Background: a pool robot sweeps the floor with four turning brush rollers. This part is the body of one roller, between its two end pieces. The robot has four, which makes 800 a year.

Requirements, measured from the face of the inner end piece:
- The outer end piece begins at 167.5 mm. Both are ABS discs, the inner of 100 mm and the outer of 120 mm, with a spigot of 96.1 mm that reaches 12 mm into this part.
- The outer disc drives. It has two opposite keys, 7.8 mm wide and 7.5 mm long, between radii of 47.2 and 49.8 mm.
- Rubber brush rings of 98 mm bore and a foam ring of 97 mm bore are stretched on by hand. They need 0.5 to 2 mm of stretch on the radius to grip.
- If the brush jams, the drive puts in up to 9.6 N m.
- The roller floods, so there is no pressure on it.

A flooded roller needs only a light tube. Thin-walled PVC pipe, 100 mm across with a 1.8 mm wall, stands pool water and bonds to ABS with a gap-filling cement. It is sawn to 167.5 mm.

The 100 mm outside lies flush with the inner disc, so the rings slide on from that end. It stretches the brushes by 1 mm and the foam by 1.5 mm on the radius. The 96.4 mm bore leaves 0.15 mm round each spigot for cement and for the pipe's scatter.

Two opposite notches, 8 mm wide and 8 mm deep, are milled in one pass across the driven end. They take the keys, so the torque does not hang on the cement alone. A jam puts 9,600 / 49 / 2 = 98 N on each key. Over about 12 mm² of notch flank that is 8 MPa, well within what PVC bears.

The part in build123d (millimetres):

```python
"""Roller core."""

from build123d import *

ROLLER_Y, WHEEL_Y = 9, 179
CORE_D, CORE_WALL, KEY_W, KEY_L = 100, 1.8, 8, 8
WEB = 2.5
LOW = (Align.CENTER, Align.CENTER, Align.MIN)
HIGH = (Align.CENTER, Align.CENTER, Align.MAX)
CORE_BORE = CORE_D - 2 * CORE_WALL
CORE_L = WHEEL_Y - ROLLER_Y - WEB

with BuildPart() as part:
    Cylinder(CORE_D / 2, CORE_L, align=LOW)
    Hole(CORE_BORE / 2)
    with Locations((0, 0, CORE_L)):
        Box(CORE_D + 2, KEY_W, KEY_L, align=HIGH, mode=Mode.SUBTRACT)

result = part.part
```
